The wrist of a small robot nods in a fork, and this body carries the motor that turns the tool. Datum: the bend axis Z crosses the tool axis X. Sizes in mm.

- The body enters the fork sideways, between a cheek at Z −35 and the bend gear's output face at Z 29.
- Gear: spigot 32 × 2.2, eight M3 threads on 44, the first at 22.5°, and a 3 mm locating hole at X 22.
- Opposite, at Z −29, a hollow journal: spigot 20 × 3, four M3 screws on 28 at X and Y. It must be in line with the gear. The motor's leads come in through it.
- To zero the bend, a 5 mm gauge pin goes through the cheek on the journal's side and into the body at X 38, Y 0, with the tool bent 90° down.
- Tool motor: 40 square, on an adapter at X 50.5; motor and plug reach back to X −11. The adapter has four M3 screws at Y ±25.5, Z ±14.8, and two 3 mm pin holes on 55, at 67.5° and 247.5° from Y toward Z.
- Peak torque: 23 N m in bend, 17 in roll.
- 120 a year.

The body is a box round a motor, with three accurate faces. I mill it from 6061-T6, which allows 7 mm walls and threads in them, then tumble and powder-coat it, with the three faces and all holes masked.

It is 58 mm wide, from Z −29 to 29, so the fork leaves 6 mm to shift it off the gear on the way in. Behind the axis it is rounded to 34 mm radius.

A square pocket of 44 mm takes the 40 mm motor and runs on to X −21, so the leads can bend behind the plug. The side walls are 12 mm thick, which gives the adapter's screws their metal.

The gear's eight screws are driven from the far side through 6.5 mm holes, before the journal and the motor are fitted. Their heads sit on 5 mm of wall and pass the motor by 1 mm. A 24 mm hole on the gear's side lets a tool reach through, so both pilots are bored in one setting.

CAD program (FreeCAD, mm):

```python
"""Wrist body."""

import math

import FreeCAD as App
import Part
from FreeCAD import Vector

LEAD_IN = 0.5
PRESS = 0.02
M3_PITCH, M3_CORE, M3_CLEAR, M3_SINK = 0.5, 2.5, 3.4, 6.5
GEAR_RING, GEAR_FACE, GEAR_OUT_PCD, GEAR_OUT_N, GEAR_SPIGOT = 9, 21, 44, 8, 32
SPIGOT_H = 2.5
ZERO_D = 5
DIAMOND_SHANK_D, DIAMOND_SHANK_L = 4, 4
DIAMOND_FLOOR = 0.2


def polar(r, angle):
    return r * math.cos(math.radians(angle)), r * math.sin(math.radians(angle))


def ring(pcd, n, start=0):
    return [polar(pcd / 2, start + 360 * k / n) for k in range(n)]


CHEEK = 41
J5_ZERO_R = 38
WRIST_R, WRIST_NECK, WRIST_END = 34, 35, 50.5
WRIST_SIDE = CHEEK + GEAR_RING - GEAR_FACE
WRIST_POCKET, WRIST_POCKET_END, WRIST_GRIP, WRIST_BORE = 44, -21, 5, 24  # the screws' heads pass the motor by 1; through WRIST_BORE both pilots are bored in line
RING_SCREWS = ring(28, 4)
RING_PILOT = 20
ADAPTER_BOLTS, ADAPTER_DOWELS = [polar(29.5, a) for a in (30, 150, 210, 330)], ring(55, 2, 67.5)
X = Vector(1, 0, 0)
Z = Vector(0, 0, 1)


def at_z(z, points):
    return [Vector(x, y, z) for x, y in points]


def at_x(x, points):
    return [Vector(x, y, z) for y, z in points]


def drilled(points, way, d, depth):
    return [Part.makeCylinder(d / 2, depth, point, way) for point in points]


def seat(points, way, d, depth):
    """A bore for a pilot or a bearing, with its lead-in."""
    lead_ins = [Part.makeCone(d / 2 + LEAD_IN, d / 2, LEAD_IN, point, way) for point in points]
    return lead_ins + drilled(points, way, d, depth)


def tapped(points, way, depth):
    """A blind M3 thread; the core hole runs three pitches further."""
    return drilled(points, way, 3, depth) + drilled(points, way, M3_CORE, depth + 3 * M3_PITCH)


def counterbored(points, way, sunk, depth):
    return drilled(points, way, M3_SINK, sunk) + drilled(points, way, M3_CLEAR, depth)


def diamond_hole(points, way):
    return drilled(points, way, DIAMOND_SHANK_D - PRESS, DIAMOND_SHANK_L + DIAMOND_FLOOR)


def extruded(edges, direction):
    return Part.Face(Part.Wire([edge.toShape() for edge in edges])).extrude(direction)


# The round end about x, with flats at both sides
a = math.degrees(math.asin(WRIST_SIDE / WRIST_R))
angles = (-a, -a / 2, 0, a / 2, a, 180 - a, 180 - a / 2, 180, 180 + a / 2, 180 + a)
p = at_x(WRIST_NECK, [polar(WRIST_R, angle) for angle in angles])
end = extruded([
    Part.Arc(p[0], p[1], p[2]),
    Part.Arc(p[2], p[3], p[4]),
    Part.LineSegment(p[4], p[5]),
    Part.Arc(p[5], p[6], p[7]),
    Part.Arc(p[7], p[8], p[9]),
    Part.LineSegment(p[9], p[0]),
], X * (WRIST_END - WRIST_NECK))

# The body, round about z at the back
p = at_z(-WRIST_SIDE, [(0, WRIST_R), (-WRIST_R, 0), (0, -WRIST_R), (WRIST_NECK, -WRIST_R), (WRIST_NECK, WRIST_R)])
body = extruded([
    Part.Arc(p[0], p[1], p[2]),
    Part.LineSegment(p[2], p[3]),
    Part.LineSegment(p[3], p[4]),
    Part.LineSegment(p[4], p[0]),
], Z * (2 * WRIST_SIDE))
wrist = body.fuse(end).removeSplitter()

half = WRIST_POCKET / 2
pocket_l = WRIST_END - WRIST_POCKET_END
pocket = Part.makeBox(pocket_l, WRIST_POCKET, WRIST_POCKET, Vector(WRIST_POCKET_END, -half, -half))
pocket = pocket.makeFillet(6.5, [e for e in pocket.Edges if abs(e.Length - pocket_l) < 0.01])
wrist = wrist.cut(pocket)

holes = []
# The recess for the reducer's spigot, and the diamond pin's hole
holes += seat([Vector(0, 0, WRIST_SIDE)], -Z, GEAR_SPIGOT, SPIGOT_H)
holes += diamond_hole([Vector(GEAR_OUT_PCD / 2, 0, WRIST_SIDE)], -Z)
output_bolts = ring(GEAR_OUT_PCD, GEAR_OUT_N, 180 / GEAR_OUT_N)
holes += counterbored(at_z(-WRIST_SIDE, output_bolts), Z, 2 * WRIST_SIDE - WRIST_GRIP, 2 * WRIST_SIDE)  # driven from the far side
holes += drilled([Vector(0, 0, WRIST_SIDE)], -Z, WRIST_BORE, WRIST_SIDE - half)
holes += seat([Vector(0, 0, -WRIST_SIDE)], Z, RING_PILOT, WRIST_SIDE - half)
holes += drilled([Vector(J5_ZERO_R, 0, -WRIST_SIDE)], Z, ZERO_D, WRIST_SIDE - half)
holes += drilled(at_z(-WRIST_SIDE, RING_SCREWS), Z, 3, WRIST_SIDE - half)
holes += tapped(at_x(WRIST_END, ADAPTER_BOLTS), -X, 8)
holes += drilled(at_x(WRIST_END, ADAPTER_DOWELS[:1]), -X, 3 - PRESS, 5)
holes += diamond_hole(at_x(WRIST_END, ADAPTER_DOWELS[1:]), -X)

result = wrist.cut(holes).removeSplitter()
Part.show(result)
```
